- Closes the inboard side of a hub motor and carries one of the wheel's two bearings. It turns with the wheel, at up to 143 rpm.
- Datum: wheel axis; z = 0 at the shell's open face, positive away from the motor.
- Shell: 137 mm outside, 117.5 mm bore, six M4 threads equally spaced on a 125 mm circle.
- Fixed axle: 17 mm journal; its 21 mm collar ends at z = 0 and must keep 0.3 mm of end play to the bearing.
- Bearing 6003 (17 x 35 x 10 mm) and shaft seal 17 x 28 x 4 mm.
- Inside, standing wires come within 1.3 mm of z = 0.
- Outside, a deck's edge begins at z = 22.
- Radial load on the bearing: 270 N. The motor's air gap is only 0.5 mm.
- Indoor dust. 10 a year.

With a 0.5 mm air gap, the bearing has to run true to the shell. Spigot, bearing seat and seal seat are therefore turned in one chucking, from 6061-T6 bar. The cover is then drilled, countersunk and anodised black, with spigot and both seats masked: a coat 0.01 mm thick would tighten each fit by about 0.01 mm.

The spigot is 3 mm long, with 0.03 mm of play in the shell's bore. It centres the cover, and the screws only hold it. It is a narrow ring, and the face inside it stays flat at z = 0, clear of the standing wires.

The bearing's outer ring turns under a load that stands still, so it is pressed in by 0.02 mm. Its shoulder lies 10.3 mm deep, which leaves the 0.3 mm of end play.

The flange is 4 mm thick, enough to sink the M4 heads. A conical boss rises to z = 15 around bearing and seal, 7 mm short of the deck.

CAD program (CadQuery, mm):

```python
"""Motor cover.

Here z = 0 is the middle of the tyre, and +z points into the motor: the brief's z = 0 lies at z = -23, and its positive way is -z.
"""

import cadquery as cq

CLEAR = {3: 3.4, 4: 4.5, 6: 6.6, 8: 9}  # clearance holes
RIM_R = 68.5
RIM_Z = 23
STATOR_R = 52
MAGNET_T = 3
AIR_GAP = 0.5
RING_T = 3
RING_R0 = STATOR_R + AIR_GAP + MAGNET_T
RING_R1 = RING_R0 + RING_T
MOUTH_R = RING_R1 + 0.25  # the shell's bore, wide enough for the magnets' knurled steel ring to pass without scoring it
BEARING_PRESS = 0.02
SPIGOT_PLAY = 0.03
LEAD_IN = 0.5
INNER_BEARING = (17, 35, 10)  # 6003
END_PLAY = 0.3  # between the axle's collar and the cover bearing's inner ring
INNER_BEARING_Z = -RIM_Z - END_PLAY - INNER_BEARING[2]
SEAL_D = 28
COVER_T, COVER_SPIGOT_L, COVER_BOSS_Z, COVER_BOSS_R, COVER_CONE_R = 4, 3, -38, 22, 30
COVER_SCREWS = 6
COVER_SCREW_R = 62.5
COVER_SINK_D = 9


def cover_inside():
    """Radius and z, from the spigot's lip through the bearing's seat to the seal's."""
    c, seat, lip = LEAD_IN, (INNER_BEARING[1] - BEARING_PRESS) / 2, -RIM_Z + COVER_SPIGOT_L
    return [(RING_R0, lip), (RING_R0, -RIM_Z), (seat + c, -RIM_Z), (seat, -RIM_Z - c), (seat, INNER_BEARING_Z), (SEAL_D / 2, INNER_BEARING_Z),
            (SEAL_D / 2, COVER_BOSS_Z + c), (SEAL_D / 2 + c, COVER_BOSS_Z)]


def cover_outside():
    """Radius and z, from the boss over the flange to the spigot's lip."""
    c, spigot, lip, back = LEAD_IN, MOUTH_R - SPIGOT_PLAY / 2, -RIM_Z + COVER_SPIGOT_L, -RIM_Z - COVER_T
    return [(COVER_BOSS_R, COVER_BOSS_Z), (COVER_CONE_R, back), (RIM_R - c, back), (RIM_R, back + c), (RIM_R, -RIM_Z), (spigot, -RIM_Z), (spigot, lip - c), (spigot - c, lip)]


flange_back = cq.Plane(origin=(0, 0, -RIM_Z - COVER_T), xDir=(1, 0, 0), normal=(0, 0, -1))

cover = (
    cq.Workplane("XZ")
    .polyline(cover_inside() + cover_outside())
    .close()
    .revolve(360, (0, 0, 0), (0, 1, 0))
    .copyWorkplane(cq.Workplane(flange_back))
    .polarArray(COVER_SCREW_R, 0, 360, COVER_SCREWS)
    .cskHole(CLEAR[4], COVER_SINK_D, 90, depth=COVER_T)
)

result = cover
```
